Under a rope camera's column turns a fork that holds the tilting camera head between its ends, 12 a year, outdoors. From the centre of the tilt axis, its top face at 287 mm takes a bearing cap on four M4 screws 55 x 55 mm apart, over a 68 mm bore that reaches down to 238 mm and holds a motor stator; at each side the seat of a 25 x 37 x 7 mm tilt bearing starts 94 mm out, with a drive or encoder carrier of 37 mm behind it to 121 mm. The head is 178 mm wide, needs 190 mm clear above the axis and weighs 7 kg, with a tilt torque of up to 4.8 Nm; each side also houses a 56 x 29 mm motor board, and cables must run under cover from the top to both boards. From below, a sensor bridge for the pan motor's encoder lies against a ledge at 227 mm, on two M3 screws 26.5 mm behind the pan axis and 5 mm to each side of it, and two 3 mm dowels 25.5 mm behind it and 11.5 mm to each side. A lid closes the housing's underside on four M3 screws, 34 mm apart across and 65 mm fore and aft; another covers each board on four M2.5 screws, 39 mm apart fore and aft and 54 mm in height. Two countersunk M3 screws, one from behind and one from below, hold each carrier 107 mm out.

Milled from solid, this shape needs a 242 x 76 x 311 mm block, 15 kg, and the covered cable ways could not be cut at all. A sand casting in A356 gets both: three cores leave 3.5 mm walls in the arms and a room in the pan housing.

It is cast lying flat, so the sides lean 1.5 degrees from a parting in the middle plane. The legs are 20 mm thick and 42 mm deep. Their inner faces stand 94 mm out, 5 mm clear of the head, and only the 48 mm barrels come closer, to 2 mm. The housing's underside at 200 mm leaves the head its room.

Bores, faces and threads are machined. The 68 mm stator bore leaves 4 mm of wall in the 76 mm housing. Each leg has an open pocket with two bosses for its board, and a slot from the barrel's end leads the motor and encoder wires into it.

The model, in CadQuery:

```python
"""Yoke."""

import math
import cadquery as cq


def polar(r, angle):
    return (r * math.cos(math.radians(angle)), r * math.sin(math.radians(angle)))


def corners(x, y, about=(0, 0)):
    return [(about[0] + i * x, about[1] + j * y) for i, j in ((1, 1), (-1, 1), (-1, -1), (1, -1))]


def pair(x, y=0):
    return [(x, y), (-x, y)]


PITCH = {2: 0.4, 2.5: 0.45, 3: 0.5, 4: 0.7, 5: 0.8, 6: 1.0, 8: 1.25}
CLEAR = {2: 2.4, 2.5: 2.9, 3: 3.4, 4: 4.5, 5: 5.5}
SINK = {3: 6.8, 4: 9.1}  # countersinks for ISO 10642
LEAD_IN = 0.5
PRESS = 0.02  # off the seat of a dowel that is pressed in, N7
DOWEL_D = 3
DRAFT = 1.5
B6805 = (25, 37, 7, 28.8)
PAN_W = 76
PAN_CORNER = 20
PAN_LOW = 200
PAN_SEAM = 287
PAN_ROOM = 65
PAN_SCREWS = corners(27.5, 27.5)
PAN_LID_SCREWS = corners(17, 32.5)
PAN_STATOR_D = 68
SHIELD_Z = 238
LEDGE_Y, LEDGE_Z, LEDGE_H, LEDGE_SCREWS, LEDGE_DOWELS = 22, 227, 9, pair(5, 26.5), pair(11.5, 25.5)
ARM_Z, LEG_X, ARM_BEND, YOKE_WALL, ARM_FULLNESS = 224, 104, 27, 3.5, 3.2
ARM_ROWS = [(22, 42, 68), (30, 37, 63), (38, 30, 56), (46, 24, 49), (54, 22, 45), (62, 21, 43), (70, 20, 42)]
BARREL_D, BARREL_FROM, BARREL_TO, TILT_BEARING_X = 48, 91, 121, 94
DUCT_Z, DUCT_SLOT, DUCT_W, DUCT_TOP = 28, (16, 8), 24, 36
POD_Z, POD_H, POD_D, POD_FROM, POD_TO, POD_ROOM, POD_FLOOR = 102, 70, 46, 106, 120, (32, 62), 99.5
POD_SCREWS = corners(19.5, 27, (0, POD_Z))
SERVO_HOLES = pair(24.5)
POD_BOARD_X = 102.5
CARRIER_SCREW_X = 107
MIDDLE = [(0, 0)]


def on(part, face, spots):
    """Places on a face of the part, ready for holes."""
    return part.copyWorkplane(cq.Workplane(face)).pushPoints(spots)


def tap(part, face, spots, d, depth):
    """Blind threads, drilled three pitches deeper."""
    return on(part, face, spots).cboreHole(d - PITCH[d], d, depth, depth + 3 * PITCH[d])


def drafted_outline(width, depth, corner):
    """A rounded rectangle whose sides lean in from the parting at Y = 0."""
    narrow = width / 2 - depth / 2 * math.tan(math.radians(DRAFT))
    points = [(width / 2, 0), (narrow, depth / 2), (-narrow, depth / 2), (-width / 2, 0), (-narrow, -depth / 2), (narrow, -depth / 2)]
    return cq.Sketch().polygon(points + points[:1]).vertices("<Y or >Y").fillet(corner).reset()


def arm_section(place, thick, deep):
    """A full oval in two halves, which lean in from the parting."""
    lean, halves = math.tan(math.radians(DRAFT)) * deep / 2, []
    for side in (1, -1):
        points = []
        for way in range(0, 181, 15):
            c, s = polar(1, way)
            r = (abs(c) ** ARM_FULLNESS + abs(s) ** ARM_FULLNESS) ** (-1 / ARM_FULLNESS)
            points.append(cq.Vector((thick / 2 - lean * r * s) * r * c, side * deep / 2 * r * s, 0))
        tangents = [cq.Vector(-lean, side * deep / 2, 0).normalized(), cq.Vector(-lean, -side * deep / 2, 0).normalized()]
        halves.append(cq.Edge.makeSpline(points, tangents))
    return cq.Wire.assembleEdges(halves).moved(place)


def arm_body(wall, foot):
    """The right arm, from inside the pan housing round the shoulder and down the leg; with a wall, the room in it."""
    _, thick, deep = ARM_ROWS[-1]
    knee = cq.Location((LEG_X - ARM_BEND, 0, ARM_Z - ARM_BEND))
    rows = [(cq.Location((x, 0, ARM_Z), (0, 90, 0)), t, d) for x, t, d in ARM_ROWS]
    rows += [
        (knee * cq.Location((0, 0, 0), (0, turn, 0)) * cq.Location((0, 0, ARM_BEND), (0, 90, 0)), thick, deep)
        for turn in range(0, 91, 15)
    ]
    rows += [(cq.Location((LEG_X, 0, z), (0, 180, 0)), thick, deep) for z in (190, 182, 172, 160, 145, 125, 100, 75, 50, foot)]
    return cq.Solid.makeLoft([arm_section(place, t - 2 * wall, d - 2 * wall) for place, t, d in rows])


def across(x, side=1):
    """The plane across the tilt axis at x, facing outward on either side: its Y runs up."""
    return cq.Plane((side * x, 0, 0), (0, side, 0), (side, 0, 0))


def lug_body(outline, z, start, end):
    """An outline drawn out along the tilt axis. Its inner end has draft."""
    lean = BARREL_D * math.tan(math.radians(DRAFT))
    bar = cq.Workplane(cq.Plane((0, 0, z), (0, 0, -1), (1, 0, 0))).placeSketch(outline).extrude(2 * end)
    return (
        cq.Workplane("XY", origin=(0, 0, z))
        .polyline([(end, -BARREL_D), (end, BARREL_D), (start + lean, BARREL_D), (start, 0), (start + lean, -BARREL_D)])
        .close()
        .extrude(POD_H, both=True)
        .intersect(bar)
    )


def yoke_leg():
    """The right arm with its tilt barrel, cable duct and board pod, solid."""
    return (
        cq.Workplane(obj=arm_body(0, 4))
        .union(lug_body(cq.Sketch().circle(BARREL_D / 2), 0, BARREL_FROM, BARREL_TO))
        .union(lug_body(drafted_outline(DUCT_W, DUCT_W, 7), DUCT_TOP - DUCT_W / 2, LEG_X + 2, BARREL_TO))
        .union(lug_body(drafted_outline(POD_H, POD_D, 5), POD_Z, POD_FROM, POD_TO))
    )


def leg_room(beyond=1):
    """The cable way in the right arm and the room of its pod, less the board's two bosses."""
    pod = (
        cq.Workplane("YZ", origin=(POD_FLOOR, 0, POD_Z))
        .rect(*POD_ROOM)
        .extrude(POD_TO + beyond - POD_FLOOR)
        .edges("|X")
        .fillet(3)
    )
    room = cq.Workplane(obj=arm_body(YOKE_WALL, DUCT_Z - 5)).union(pod)
    return on(room, across(POD_BOARD_X), POD_BOSSES).hole(6.5, 10)


def pan_room(beyond=1):
    """The cored room in the pan housing, less the ledge for the sensor bridge."""
    ledge = cq.Workplane("XY", origin=(0, LEDGE_Y + PAN_W / 2, LEDGE_Z)).box(PAN_W, PAN_W, LEDGE_H, centered=(True, True, False))
    return (
        cq.Workplane("XY", origin=(0, 0, PAN_LOW - beyond))
        .circle(PAN_ROOM / 2)
        .extrude(PAN_SEAM - PAN_LOW + 2 * beyond)
        .rotate((0, 0, 0), (0, 0, 1), -90)
        .cut(ledge)
    )


def turned(body):
    """The same body on the left side."""
    return body.rotate((0, 0, 0), (0, 0, 1), 180)


POD_BOSSES = [(0, POD_Z + x) for x, _ in SERVO_HOLES]
CARRIER_SCREWS = [(0, CARRIER_SCREW_X), (0, -CARRIER_SCREW_X)]

leg, room = yoke_leg(), leg_room()
part = (
    cq.Workplane("XY", origin=(0, 0, PAN_LOW))
    .placeSketch(drafted_outline(PAN_W, PAN_W, PAN_CORNER))
    .extrude(PAN_SEAM - PAN_LOW)
    .union(leg)
    .union(turned(leg))
    .cut(pan_room())
    .cut(room)
    .cut(turned(room))
)

seam = cq.Plane((0, 0, PAN_SEAM), (1, 0, 0), (0, 0, 1))
underside = cq.Plane((0, 0, PAN_LOW), (1, 0, 0), (0, 0, -1))
ledge_top = cq.Plane((0, 0, LEDGE_Z + LEDGE_H), (1, 0, 0), (0, 0, 1))
part = on(part, seam, MIDDLE).cskHole(PAN_STATOR_D, PAN_STATOR_D + 2 * LEAD_IN, 90, PAN_SEAM - SHIELD_Z)
part = tap(part, seam, PAN_SCREWS, 4, 14)
part = tap(part, underside, PAN_LID_SCREWS, 3, 8)
part = on(part, ledge_top, LEDGE_SCREWS).hole(3, LEDGE_H)
part = on(part, ledge_top, LEDGE_DOWELS).hole(DOWEL_D - PRESS, LEDGE_H)

for side in (1, -1):
    face = across(BARREL_TO, side)
    part = on(part, face, MIDDLE).cskHole(B6805[1], B6805[1] + 2 * LEAD_IN, 90, BARREL_TO - TILT_BEARING_X)
    part = on(part, face, MIDDLE).hole(B6805[1] - 3, BARREL_TO - BARREL_FROM + 1)
    part = on(part, face, [(0, DUCT_Z)]).slot2D(*DUCT_SLOT).cutBlind(LEG_X - BARREL_TO)
    part = tap(part, across(POD_TO, side), POD_SCREWS, 2.5, 7)
    part = tap(part, across(POD_BOARD_X, side), POD_BOSSES, 2.5, 5)

# from aft and from below
for way in ("ZX", "YX"):
    face = cq.Workplane(way).workplane(offset=BARREL_D / 2 + 0.5).plane
    part = on(part, face, CARRIER_SCREWS).cskHole(CLEAR[3], SINK[3] + 1, 90, 7.5)

result = part
```
